Lower elbow of a water cannon: it turns on the base and leads 115 L/s up and sideways into the tilting barrel. 10 bar, tested at 24.

Datum: slew axis at the lower mouth. A spigot enters there, 99.9 mm across for 19.5 mm, then 96.9 mm to 43.5 mm, with a 92 × 3 O-ring 28 mm up. Six 10 mm screws with 7 mm points hold it, 11 mm up.

The tilt axis lies across, 88 mm ahead and 165 mm up. To the right, at 14 mm: bush 110 × 15 mm, behind it a 104 × 3 O-ring, on a 104.8 mm journal 25 mm long. To the left: a 20 mm shaft, two 30 × 7 mm seals, and a 47 mm taper bearing from 66 to 81 mm, taking 20 kN toward the right. At 80 mm a gear case sits on four M6 and two 6 mm dowels, 66 mm circle.

The barrel sweeps 77 mm from the tilt axis, ahead and above. Leaks mustn't reach the gears. Sixty a year.

The water turns and shifts forward at once, so I cast this elbow round a single core. Sand suits 60 a year, and A356, heat treated to T6, suits the 24 bar test. It parts down the middle, with 3° of draft, and 2° on the two round bosses.

Walls are about 10 mm in the bulb. Round the lower mouth they grow to 17 mm, for the M10 threads. Under the bush the casting is cut back to clear the barrel, so the core keeps 77 mm from the tilt axis there, which leaves about 10 mm. At 72 mm it would leave only about 5.5 mm. The wall is nearly flat there, so it bends. Taken as a strip held along both edges, 60 mm from the bush's rim to the lower socket, 5.5 mm would see up to 2.4 MPa × (60 mm)² / (2 × (5.5 mm)²) = 143 MPa at test pressure, and A356-T6 yields at about 165 MPa. That is too close for a sand casting with a sharp cut corner at that very place. With 10 mm it is 2.4 MPa × (60 mm)² / (2 × (10 mm)²) = 43 MPa. At test pressure the spigot pushes with 7,390 mm² × 2.4 MPa = 17.7 kN, or 3 kN a screw.

The bulb reaches 72 mm ahead of the tilt axis and 72 mm above it, inside the barrel's sweep. All seats are machined: the stepped lower socket, the bush's bore with 4 mm left behind it for the O-ring, and the bearing's bore on the left.

The two shaft seals sit apart, one from each side. From between them a 4.8 mm weep hole runs downhill to the front, so a worn first seal shows outside before water gets past the second. If the bosses met the wall in sharp corners, the casting could tear there as it cools, and the bearing's 20 kN could start a crack. So I have the pattern and the core box both finished with a 10 mm ball cutter, which can't leave an inside corner tighter than 5 mm radius. That gives each boss its fillet, outside and in the water. The model below draws these corners sharp, and the cutter rounds them.

CAD program (FreeCAD, mm):

```python
"""Turret. The origin lies on the slew axis, 665 mm below the lower mouth; x points left, y astern and z up. It holds the seals of the elevation joint, so that they run on stainless steel. Water that passes the tie shaft's first seal leaves by the weep hole; the second keeps it from the gears."""

import math
import FreeCAD as App
import Part
from FreeCAD import Vector

ASTERN = Vector(0, 1, 0)
LEFT = Vector(1, 0, 0)
PITCH = {3: 0.5, 4: 0.7, 5: 0.8, 6: 1.0, 8: 1.25, 10: 1.5, 12: 1.75, 16: 2.0}  # ISO metric coarse threads
RING_GRIP = 0.02  # a bearing's ring is so much tighter than its seat
SPIGOT_GRIP = 0.09  # and a large spigot or bush than its socket
SLEW_Y = 113
SWIVEL_D = 100
TURRET_Z = 665
SOCKET = 44
LEAD_IN = 1
BEAD_Z = 691
SET_DEPTH = 11
LAND = 20
SPIGOT_NOSE = 97
DOG_R = 46
GROOVE_W = 4
SPOT_D = 8
WEEP_SPOT = 35
LIFT_Y = 25
LIFT_Z = 830
JOINT_X = -14
PAD_X = 80
CASE_PCD = 66
TRUNNION_D = 105
TRUNNION_BORE = 98
TRUNNION_L = 25
BUSH_L = 15
TRUNNION_BUSH_D = 110
SHAFT_D = 20
TAPER_D = 47
TAPER_X = 66
LIP_SEAL_XS, LIP_SEAL_D, LIP_SEAL_W, WEEP_X, WEEP_D, BOSS_X = (42, 58), 30, 7, 52, 26, 39
TURRET_ROWS = [(TURRET_Z - 4, -67, 67, -67, 67, 2, 0), (700, -67, 67, -67, 67, 2, 0), (725, -82, 65, -58, 70, 2, 0), (750, -110, 54, -36, 74, 2.1, 0), (780, -142, 30, -15, 77, 2.2, 0),
               (815, -159, -4, -12, 78, 2.2, 0), (902, -160, -14, -12, 78, 2.2, 0)]
TURRET_ROOM = [(TURRET_Z - 4, -44, 44, -44, 44, 2, 0), (700, -44, 44, -44, 44, 2, 0), (725, -64, 50, -40, 54, 2, 0), (750, -94, 42, -20, 63, 2.1, 0), (780, -129, 18, -4, 67, 2.2, 0),
               (815, -148, -15, -3, 68, 2.2, 0), (892, -150, -24, -3, 68, 2.2, 0)]
COLLAR_D = 128


def at(point, way=LEFT):
    """A place whose z points along way, and whose x points astern."""
    return App.Placement(Vector(*point), App.Rotation(ASTERN, way.cross(ASTERN), way, "ZXY"))


def turn(angle):
    """A turn about the z axis."""
    return App.Placement(Vector(0, 0, 0), App.Rotation(Vector(0, 0, 1), angle))


def shift(x, y, z):
    return App.Placement(Vector(x, y, z), App.Rotation())


def round_about(pcd, count, z=0.0, first=0.0):
    """Places on a bolt circle."""
    return [turn(first + k * 360 / count) * shift(pcd / 2, 0, z) for k in range(count)]


def radial(r, z, angles):
    """Places round the z axis that point outward."""
    return [turn(a) * at((r, 0, z)) for a in angles]


def within(outer, inner):
    return [a * b for a in outer for b in inner]


def lifted(places, z):
    return within(places, [shift(0, 0, z)])


FLIP = App.Placement(Vector(0, 0, 0), App.Rotation(Vector(1, 0, 0), 180))


def turned(profile, place):
    """Revolves a half section of (radius, z) about the z axis of place."""
    points = [Vector(r, 0, z) for r, z in profile]
    face = Part.Face(Part.makePolygon(points + points[:1]))
    return face.revolve(Vector(0, 0, 0), Vector(0, 0, 1), 360).transformed(place.toMatrix())


def holes(places, d, depth, above=1.0):
    """Drills for the z axis of each place."""
    return [Part.makeCylinder(d / 2, depth + above, Vector(0, 0, -depth)).transformed(p.toMatrix()) for p in places]


def socket(place, d, depth):
    """A bored seat with a lead-in."""
    return turned([(0, 0), (d / 2 + LEAD_IN, 0), (d / 2, -LEAD_IN), (d / 2, -depth), (0, -depth)], place)


def tapped(places, m, depth, above=1.0):
    """Blind tapped holes: the thread at its major diameter, and the tap drill two pitches deeper."""
    return holes(places, m, depth, above) + holes(places, round(m - PITCH[m], 1), depth + 2 * PITCH[m], above)


def spline_poles(points, ways):
    """The poles of the cubic spline through points at the parameters 0, 1, 2..., with the end derivatives ways."""
    last = len(points) - 1
    poles = [points[0], points[0] + ways[0] / 3, *points[1:-1], points[-1] - ways[1] / 3, points[-1]]
    for _ in range(40):  # converges by a factor of about four each time
        for i in range(1, last):
            before = 1 / 4 if i == 1 else 1 / 6
            after = 1 / 4 if i == last - 1 else 1 / 6
            poles[i + 1] = (points[i] - poles[i] * before - poles[i + 2] * after) / (1 - before - after)
    return poles


def oval(x, y0, y1, z0, z1, n, mid):
    """The section of an elbow at x: y0 to y1 wide at its parting, z0 to z1 high, with 3 degrees of draft; n is its fullness (2 is an ellipse)."""
    y, half, edges = (y0 + y1) / 2, (y1 - y0) / 2, []
    for high, order in ((z1 - mid, 1), (z0 - mid, -1)):
        lean = min(0.05 * abs(high), 0.6 * half)
        turns = [k * math.pi / 12 for k in range(13)]
        rise = [abs(math.sin(t)) ** (2 / n) * (0 < k < 12) for k, t in enumerate(turns)]
        points = [Vector(x, y + (half - lean * h * (1 - h)) * math.copysign(abs(math.cos(t)) ** (2 / n), round(math.cos(t), 9)), mid + high * h) for t, h in zip(turns, rise)]
        ways = [Vector(0, -lean, way * high).normalize() * (points[1] - points[0]).Length for way in (1, -1)]
        curve = Part.BSplineCurve()
        curve.buildFromPolesMultsKnots(spline_poles(points, ways)[::order], [4] + [1] * 11 + [4], [float(k) for k in range(13)], False, 3)
        edges.append(curve.toShape())
    return Part.Wire(edges)


def flowing(rows, end, count=24):
    """A smooth solid along x through rows (x, y0, y1, z0, z1, n, mid); end closes it with a dome of that depth."""
    def dome(row, depth):
        x, y0, y1, z0, z1, n, mid = row
        y = (y0 + y1) / 2
        return [(x + depth * (1 - math.sqrt(1 - f * f)), y + (y0 - y) * f, y + (y1 - y) * f, z0 * f, z1 * f, n, mid) for f in (0.12, 0.25, 0.4, 0.55, 0.7, 0.82, 0.92, 0.98, 1)]

    rows = rows[:-1] + dome(rows[-1], -end)[::-1]
    steps = [math.hypot(b[0] - a[0], max(abs(v - u) for u, v in zip(a[1:5], b[1:5]))) for a, b in zip(rows, rows[1:])]
    rates = [[(v - u) / h for u, v in zip(a, b)] for a, b, h in zip(rows, rows[1:], steps)]
    slopes = [rates[0], *([2 * p * q / (p + q) if p * q > 0 else 0 for p, q in zip(a, b)] for a, b in zip(rates, rates[1:])), rates[-1]]
    sections = []
    for i in range(count):
        s, k = i * sum(steps) / (count - 1), 0
        while k < len(steps) - 1 and s > steps[k]:
            s, k = s - steps[k], k + 1
        t, h = s / steps[k], steps[k]
        sections.append(oval(*((1 + 2 * t) * (1 - t) ** 2 * a + t * (1 - t) ** 2 * h * p + t * t * (3 - 2 * t) * b + t * t * (t - 1) * h * q for a, b, p, q in zip(rows[k], rows[k + 1], slopes[k], slopes[k + 1]))))
    return Part.makeLoft(sections, True, False, False, 8)


TURRET_SET = radial(DOG_R, TURRET_Z + SET_DEPTH, range(15, 360, 60))  # at the screws' points
CASE_SCREWS, CASE_DOWELS, DOWEL_D = round_about(CASE_PCD, 4, PAD_X + 6, 45), round_about(CASE_PCD, 2, PAD_X + 6), 6


def spigot_socket(mouth, land, depth, screws):
    """The stepped socket for the spigot, with the threads of its set screws."""
    return [
        socket(mouth, SWIVEL_D, land),
        socket(mouth * shift(0, 0, -land), SPIGOT_NOSE, depth - land),
        *holes(screws, 10, 0, 25),
    ]


def standing(rows, end):
    """A loft whose rows rise along z, with the parting in the plane x = 0."""
    loft = flowing([(x, -y1, -y0, *rest) for x, y0, y1, *rest in rows], end)
    place = App.Placement(Vector(0, 0, 0), App.Rotation(Vector(1, 0, 1), 180))
    return loft.transformed(place.toMatrix())


KNUCKLE = at((0, LIFT_Y - SLEW_Y, LIFT_Z))
SHAFT_WEEP = turn(200) * at((WEEP_D / 2 - 3, 0, WEEP_X + 2.5), App.Rotation(Vector(0, 1, 0), -24).multVec(LEFT))  # from between the tie shaft's seals out to the front, downhill
WEEP_MOUTH = KNUCKLE * SHAFT_WEEP * shift(0, 0, WEEP_SPOT)


def turret_outside():
    """The inlet elbow as cast, with 3 to 4 mm of stock on its three seats. Its bosses meet the wall in 5 mm fillets, left by the 10 mm ball cutter that finishes pattern and core box; they are drawn sharp."""
    part = standing(TURRET_ROWS, end=72)
    part = part.fuse(Part.makeTorus(66, 5, Vector(0, 0, BEAD_Z)))
    part = part.fuse(turned([(0, JOINT_X - 3), (COLLAR_D / 2, JOINT_X - 3), (COLLAR_D / 2 + 0.6, 0), (0, 0)], KNUCKLE))
    part = part.fuse(turned([(0, 40), (45, 40), (43.5, PAD_X + 3), (0, PAD_X + 3)], KNUCKLE))
    return part.removeSplitter()


def turret_core():
    part = standing(TURRET_ROOM, end=62)
    part = part.cut(turned([(0, -20), (77, -20), (77, 6), (60, JOINT_X + TRUNNION_L + 3), (0, JOINT_X + TRUNNION_L + 3)], KNUCKLE))  # leaves 10 mm of wall under the bush, where the casting is cut back
    part = part.cut(turned([(0, BOSS_X), (22, BOSS_X), (48, 70), (0, 70)], KNUCKLE))
    part = part.fuse(turned([(0, JOINT_X - 33), (TRUNNION_BORE / 2, JOINT_X - 33), (TRUNNION_BORE / 2, 20), (0, 20)], KNUCKLE))
    part = part.fuse(Part.makeCylinder(91 / 2, SOCKET - 2 + 40, Vector(0, 0, TURRET_Z - 40)))
    return part.removeSplitter()


joint, pad, (wet, dry) = KNUCKLE * shift(0, 0, JOINT_X) * FLIP, KNUCKLE * shift(0, 0, PAD_X), LIP_SEAL_XS
cutters = [
    turret_core(),
    Part.makeBox(180, 180, 10, Vector(-90, -90, TURRET_Z - 10)),
    *spigot_socket(FLIP * shift(0, 0, -TURRET_Z), LAND, SOCKET, TURRET_SET),
    *holes([joint], 134, 0, 40),
    socket(joint, TRUNNION_BUSH_D - SPIGOT_GRIP, BUSH_L + GROOVE_W),
    socket(joint * shift(0, 0, -BUSH_L - GROOVE_W), TRUNNION_D + 0.2, TRUNNION_L + 1 - BUSH_L - GROOVE_W),
    *holes([KNUCKLE * shift(0, 0, BOSS_X) * FLIP], LIP_SEAL_D - 2 * RING_GRIP, wet + LIP_SEAL_W - BOSS_X),
    *holes([pad], 100, 0, 10),
    socket(pad, TAPER_D - RING_GRIP, PAD_X - TAPER_X),
    *holes([pad], LIP_SEAL_D - 2 * RING_GRIP, PAD_X - dry),
    *holes([pad], WEEP_D, PAD_X - WEEP_X),
    *holes([pad], SHAFT_D + 1, 40),
    *holes([WEEP_MOUTH], SPOT_D, 0, 9),
    *holes([WEEP_MOUTH], 4.8, WEEP_SPOT),
    *tapped(within([KNUCKLE], lifted(CASE_SCREWS, -6)), 6, 10),
    *holes(within([KNUCKLE], lifted(CASE_DOWELS, -6)), DOWEL_D - RING_GRIP, 10),
]

part = turret_outside()
for cutter in cutters:
    part = part.cut(cutter)

result = part.removeSplitter()
Part.show(result)
```
